This part closes the front of a servo motor, carries its front bearing and bolts it to a machine. Stations run rearward from the mounting face; angles start at the connector side and run clockwise, seen from the shaft's end.
- Machine: 180 mm square flange, corners R25, four 13.5 mm holes on a 200 mm circle at 45°, pilot 114.3 h7 standing 3.2 mm forward.
- Frame: end face at 18 mm, bore 163 JS6, four M10 threads on a 183 mm circle from 30°. The joint must be watertight, and nothing may stand proud of the mounting face at these screws.
- Bearing: 85 x 19 mm, from 10.5 to 29.5 mm. It carries 3,080 N radially and 990 N axially.
- Seal cover: 106 mm across, seating at 7.9 mm, with an 84.9 mm spigot that runs on in the bearing's bore to 10.3 mm and stops the bearing through a 0.2 mm shim. Its four M5 screws, on a 94 mm circle at 45°, run through to a clamping ring at 29.5 mm.
- Coil ends fill 114 to 148 mm diameter from 23.5 mm rearward.
- Coolant spray; 3,000 a year.

Bearing, pilot and frame spigot must share one axis, so one piece carries all three. A356, gravity die cast, suits the thick flange and hub at 3,000 a year. Only seats and faces are turned; what stays as cast is painted.

The flange fills the 18 mm up to the frame. M10 heads are 10 mm high and sink into counterbores 10.5 mm deep, which leaves 7.5 mm of metal under them.

The hub, 106 mm across, reaches back inside the coil ends to 29.5 mm. The cover's recess ends at 7.9 mm and the hollow behind starts at 13.5 mm, so the hub hangs on a neck about 6 mm thick. Eight ribs, 6 mm wide, stiffen it, and stop at 19.5 mm, 4 mm short of the coils.

The spigot is 7 mm long and 0.02 mm under the frame's bore. Its groove leaves 1.55 mm for a 2 mm O-ring, a squeeze of 22%.

The part in CadQuery (millimetres):

```python
"""Front shield."""

from math import cos, hypot, radians, sin
import cadquery as cq

CLEARANCE = {3: 3.4, 4: 4.5, 5: 5.5, 6: 6.6, 8: 9.0, 10: 11.0}
GRAVITY_STOCK = 1.5
LEAD = 0.5  # lead-in chamfer of seats and spigots
EDGE, CAST_EDGE = 0.3, 0.5  # chamfers on the cut edges that a hand meets; the larger runs round a cast outline
SHIELD_PLAY = 0.02  # of the two shields in the frame, which centre the rotor in the stator
SPIGOT_LONG = 7
GROOVE_FROM = 2
GROOVE_WIDE = 2.8
GROOVE_DEEP = 1.55
FLANGE, FLANGE_CORNER = 180, 25
FLANGE_THICK = 18
MOUNT_CIRCLE, MOUNT_HOLE = 200, 13.5
PILOT, PILOT_HIGH = 114.3, 3.2
LAND, RELIEF, RELIEF_DEEP = 124, 155, 1
FRAME_SCREW_CIRCLE, FRAME_SCREW_ANGLE = 183, 30
FRAME_COUNTERBORE, FRAME_COUNTERBORE_DEEP = 17.5, 10.5
COVER_RECESS = 107
FRONT_HUB, SHIELD_HOLLOW, SHIELD_FLOOR_AT = 106, 154, 13.5
SHIELD_RIBS, SHIELD_RIB, SHIELD_RIB_HIGH = 8, 6, 6
COVER_AT = -1.5
COVER_THICK = 9.4  # it seats on the shield, metal on metal
COVER_SEAT_AT = COVER_AT + COVER_THICK
COVER_SCREW_CIRCLE = 94
FRONT_BEARING, FRONT_BEARING_AT = (45, 85, 19), 10.5  # 6209
RETAINER_AT = FRONT_BEARING_AT + FRONT_BEARING[2]
FRAME_FRONT_BORE = 163


def ring_of(circle, count, first):
    """Points evenly round a circle of that diameter, the first at that angle."""
    turns = [radians(first + k * 360 / count) for k in range(count)]
    return [(circle / 2 * cos(t), circle / 2 * sin(t)) for t in turns]


MOUNT_HOLES = ring_of(MOUNT_CIRCLE, 4, 45)
FRAME_SCREWS = ring_of(FRAME_SCREW_CIRCLE, 4, FRAME_SCREW_ANGLE)
COVER_SCREWS = ring_of(COVER_SCREW_CIRCLE, 4, 45)


def turned(*points):
    """A half section (radius, z) revolved about the axis; a third number rounds that corner."""
    corners = [p[:2] for p in points]
    sketch = cq.Sketch().polygon([*corners, corners[0]])
    for x, y, *radius in points:
        if radius:
            corner = cq.selectors.NearestToPointSelector((x, y, 0))
            sketch = sketch.reset().vertices(corner).fillet(radius[0])
    return cq.Workplane("XZ").placeSketch(sketch.reset()).revolve(360, (0, 0, 0), (0, 1, 0))


def spigot_path(diameter, root, way, play=SHIELD_PLAY):
    """(radius, z) along a spigot from its root to its end, with the O-ring's groove and a lead-in."""
    r, floor = (diameter - play) / 2, diameter / 2 - GROOVE_DEEP
    steps = [(r, 0), (r, GROOVE_FROM), (floor, GROOVE_FROM), (floor, GROOVE_FROM + GROOVE_WIDE),
             (r, GROOVE_FROM + GROOVE_WIDE), (r, SPIGOT_LONG - LEAD), (r - LEAD, SPIGOT_LONG)]
    return [(radius, root + way * z) for radius, z in steps]


def at_rib_root(edge):
    """Whether an edge is where a rib meets the floor, the hub or the wall of the hollow."""
    x, y, z = edge.Center().toTuple()
    if not (FRONT_HUB / 2 - 1 < hypot(x, y) < SHIELD_HOLLOW / 2 + 1
            and SHIELD_FLOOR_AT - 0.1 < z < SHIELD_FLOOR_AT + SHIELD_RIB_HIGH + 0.1):
        return False
    if edge.geomType() == "LINE":
        return z < SHIELD_FLOOR_AT + 0.1
    if edge.geomType() == "CIRCLE":
        return z > SHIELD_FLOOR_AT + SHIELD_RIB_HIGH - 0.1
    return True


def on_rim(edge):
    """Whether an edge belongs to the flange's outline, on its front or its back."""
    x, y, z = edge.Center().toTuple()
    return hypot(x, y) > FLANGE / 2 - 5 and min(abs(z), abs(z - FLANGE_THICK)) < 0.01


def front_shield_casting():
    s, hub_end, spigot_end = GRAVITY_STOCK, RETAINER_AT + GRAVITY_STOCK, FLANGE_THICK + SPIGOT_LONG + GRAVITY_STOCK
    bore, recess, spigot = FRONT_BEARING[1] / 2 - s, COVER_RECESS / 2 - s, FRAME_FRONT_BORE / 2 + s
    flange = (
        cq.Workplane("XY", origin=(0, 0, -s))
        .placeSketch(cq.Sketch().rect(FLANGE, FLANGE).vertices().fillet(FLANGE_CORNER).reset())
        .extrude(FLANGE_THICK + 2 * s, taper=1.5)
        .cut(cq.Workplane("XY", origin=(0, 0, -s)).circle(spigot + 3).extrude(spigot_end + s))
    )
    body = turned(
        (bore, hub_end), (bore - 0.9, COVER_SEAT_AT - s), (recess - 0.4, COVER_SEAT_AT - s, 1.5), (recess, -PILOT_HIGH - s),
        (PILOT / 2 + s, -PILOT_HIGH - s), (PILOT / 2 + s + 0.3, -s, 1.5),
        (LAND / 2 - s, -s), (LAND / 2 + RELIEF_DEEP, RELIEF_DEEP), (RELIEF / 2 - RELIEF_DEEP, RELIEF_DEEP), (RELIEF / 2 + s, -s),
        (spigot + 3, -s), (spigot + 3, FLANGE_THICK + s), (spigot + 0.3, FLANGE_THICK + s, 2), (spigot, spigot_end),
        (SHIELD_HOLLOW / 2, spigot_end), (SHIELD_HOLLOW / 2 - 0.8, SHIELD_FLOOR_AT, 3),
        (FRONT_HUB / 2 + 0.9, SHIELD_FLOOR_AT, 3), (FRONT_HUB / 2, hub_end))
    ribs = (
        cq.Workplane("XY", origin=(0, 0, SHIELD_FLOOR_AT - 1))
        .polarArray((FRONT_HUB + SHIELD_HOLLOW) / 4, 0, 360, SHIELD_RIBS)
        .rect((SHIELD_HOLLOW - FRONT_HUB) / 2 + 4, SHIELD_RIB)
        .extrude(SHIELD_RIB_HIGH + 1, taper=5)
    )
    return flange.union(body).union(ribs).edges().filter(at_rib_root).fillet(1.5)


bore, recess, pilot = FRONT_BEARING[1] / 2, COVER_RECESS / 2, PILOT / 2 - 0.005
spigot_end = FLANGE_THICK + SPIGOT_LONG

# Face, pilot, cover recess and bearing bore; then the back, with its spigot and hub.
machined = turned(
    (FLANGE, 0), (pilot, 0), (pilot, LEAD - PILOT_HIGH), (pilot - LEAD, -PILOT_HIGH), (recess + EDGE, -PILOT_HIGH),
    (recess, EDGE - PILOT_HIGH), (recess, COVER_SEAT_AT), (bore + LEAD, COVER_SEAT_AT), (bore, COVER_SEAT_AT + LEAD),
    (bore, RETAINER_AT - LEAD), (bore + LEAD, RETAINER_AT), (LAND / 2, RETAINER_AT), (LAND / 2, spigot_end),
    *spigot_path(FRAME_FRONT_BORE, FLANGE_THICK, 1)[::-1], (FLANGE, FLANGE_THICK))
shield = front_shield_casting().intersect(machined).edges().filter(on_rim).chamfer(CAST_EDGE)

front = cq.Workplane(cq.Plane(origin=(0, 0, 0), xDir=(1, 0, 0), normal=(0, 0, -1)))
back = cq.Workplane("XY", origin=(0, 0, FLANGE_THICK))
hub = cq.Workplane("XY", origin=(0, 0, RETAINER_AT))
frame_screws = [(x, -y) for x, y in FRAME_SCREWS]  # as seen from the front, where y points down

for face in (front, back):
    shield = shield.copyWorkplane(face).pushPoints(MOUNT_HOLES).cskHole(MOUNT_HOLE, MOUNT_HOLE + 2 * EDGE, 90)
shield = shield.copyWorkplane(hub).pushPoints(COVER_SCREWS).hole(CLEARANCE[5])
shield = (
    shield.copyWorkplane(front)
    .pushPoints(frame_screws)
    .cboreHole(CLEARANCE[10], FRAME_COUNTERBORE, FRAME_COUNTERBORE_DEEP)
    .pushPoints(frame_screws)
    .cskHole(CLEARANCE[10], FRAME_COUNTERBORE + 2 * EDGE, 90)
)

result = shield
```
